- Job: carries the flight electronics of an 85 g hexacopter and joins its six motors.
- Datum: centre of the underside, x along arm 1, z up.
- Motor holders: axes at radius 65 mm, every 60°. Each slides in radially; its neck is 8.5 mm wide, reaches 5 mm inward of the axis and has corners of 3.6 mm radius there. It grips between z = 0 and 2.0, with crushable wedges down to 1.45.
- Legs: a 3 mm wide hook closes over an edge at radius 55 mm, underside at z = 2.2.
- Upper deck: ribs at x = ±24.55 and outward, y up to ±3.25.
- Clips between deck and tray: keep x = ±25.9 to ±30.3, y = ±10 open.
- Battery socket: 1.5 mm pins at (±2.5, 13), 0.8 mm pegs at (±5.5, 23).
- Loads: 0.25 N up at each motor; 4.3 N up at one leg, radius 70 mm.
- Dry air, 5 to 35 °C.
- 2,000 a year.

The electronics need a board anyway, so the board takes the loads too and no second frame is made. FR4 of 1.6 mm, a standard thickness, fits the holder's 2.0 mm groove and crushes its wedges by 0.15 mm.

The middle is a hexagon 50 mm across its flats. Each arm is two struts 3.1 mm wide, which leaves the clips' space open. At the hub the leg load acts on a 45 mm lever: 4.3 x 45 / (2 x 1.32 mm³) = 73 MPa, well under what FR4 bears.

The arm ends in a fork 8.6 mm wide, 0.05 mm a side over the neck, with its root at radius 60 mm. Small chamfers at the tips lead the neck in. Two round nubs on the web, 3.4 mm apart, keep the hook centred. Notches 7 mm wide and 0.6 mm deep take the deck's ribs. The outline is routed, with 0.5 mm radii in the corners of the arm windows. The socket's holes are 1.9 and 1.0 mm.

The part in build123d (millimetres):

```python
"""Flight board frame."""

import math
from build123d import *

LEAD_IN = 0.3
ROTORS = 6
ROTOR_RADIUS = 65
FRAME_T = 1.6
HUB_FLAT = 25  # from the middle to a side of the hexagon
HUB_CORNER = HUB_FLAT * math.tan(math.radians(30))
STRUT_W, STRUT_ANGLE = 3.1, 10
WEB_X = -10
FORK_W, FORK_ROOT, FORK_CORNER = 8.6, -5, 3.6
PRONG_KNEE, PRONG_TIP, PRONG_TIP_Y = 3, 6, 5.1
NUB_Y, NUB_D = 2.5, 1.6
NOTCH_W, NOTCH_DEPTH = 7, 0.6
ROUTER_R = 0.5
XT_PITCH = 5
XT_HOLE = 1.9
XT_EAR_X = 10
XT_EAR_PITCH = 11
XT_EAR_HOLE = 1
BATTERY_SOCKET_AT = (0, 13)


def mirrored(half):
    """The corners of an outline that is symmetric about the x axis."""
    return [(x, -y) for x, y in reversed(half) if y] + list(half)


def outline(corners):
    """The same corners, running anticlockwise."""
    area = sum(a[0] * b[1] - b[0] * a[1] for a, b in zip(corners, corners[1:] + corners[:1]))
    return corners if area > 0 else corners[::-1]


def strut_edge(x):
    """The outer edge of a strut, x from the middle of the frame."""
    return HUB_CORNER - (x - HUB_FLAT) * math.tan(math.radians(STRUT_ANGLE))


def turned(x, y, angle):
    a = math.radians(angle)
    return x * math.cos(a) - y * math.sin(a), x * math.sin(a) + y * math.cos(a)


BATTERY_SOCKET = (*BATTERY_SOCKET_AT, 90)


def at_socket(socket, ahead, across):
    x, y, facing = socket
    dx, dy = turned(ahead, across, facing)
    return x + dx, y + dy


def frame_outline():
    web, knee, tip = (ROTOR_RADIUS + x for x in (WEB_X, PRONG_KNEE, PRONG_TIP))
    with BuildSketch() as arm:
        Polygon(*outline(mirrored([(0, 0), (HUB_FLAT, HUB_CORNER), (knee, strut_edge(knee)), (tip, PRONG_TIP_Y)])), align=None)
        Polygon(*outline(mirrored([(HUB_FLAT, HUB_CORNER - STRUT_W), (web, strut_edge(web) - STRUT_W)])), align=None, mode=Mode.SUBTRACT)
        with Locations((web, NUB_Y), (web, -NUB_Y)):
            Circle(NUB_D / 2)  # the leg's hook stands between the nubs
        with Locations((HUB_FLAT, 0)):
            RectangleRounded(2 * NOTCH_DEPTH, NOTCH_W, ROUTER_R, mode=Mode.SUBTRACT)
        with Locations((ROTOR_RADIUS + FORK_ROOT, 0)):
            RectangleRounded(2 * PRONG_TIP - 2 * FORK_ROOT, FORK_W, FORK_CORNER, align=(Align.MIN, Align.CENTER), mode=Mode.SUBTRACT)
        fillet([v for v in arm.vertices() if v.X in (HUB_FLAT, web) and NOTCH_W / 2 < abs(v.Y) < HUB_CORNER - 1], ROUTER_R)
        chamfer([v for v in arm.vertices() if abs(v.X - tip) < 1e-6 and abs(v.Y) < PRONG_TIP_Y - 1e-6], LEAD_IN)
    with BuildSketch() as frame:
        with PolarLocations(0, ROTORS):
            add(arm.sketch)
        fillet([v for v in frame.vertices() if abs(math.hypot(v.X, v.Y) - 2 * HUB_CORNER) < 1e-3], 2 * ROUTER_R)
    return frame.sketch


with BuildPart() as frame:
    extrude(frame_outline(), FRAME_T)
    with Locations(*[at_socket(BATTERY_SOCKET, 0, side * XT_PITCH / 2) for side in (1, -1)]):
        Hole(XT_HOLE / 2)
    with Locations(*[at_socket(BATTERY_SOCKET, XT_EAR_X, side * XT_EAR_PITCH / 2) for side in (1, -1)]):
        Hole(XT_EAR_HOLE / 2)

result = frame.part
```
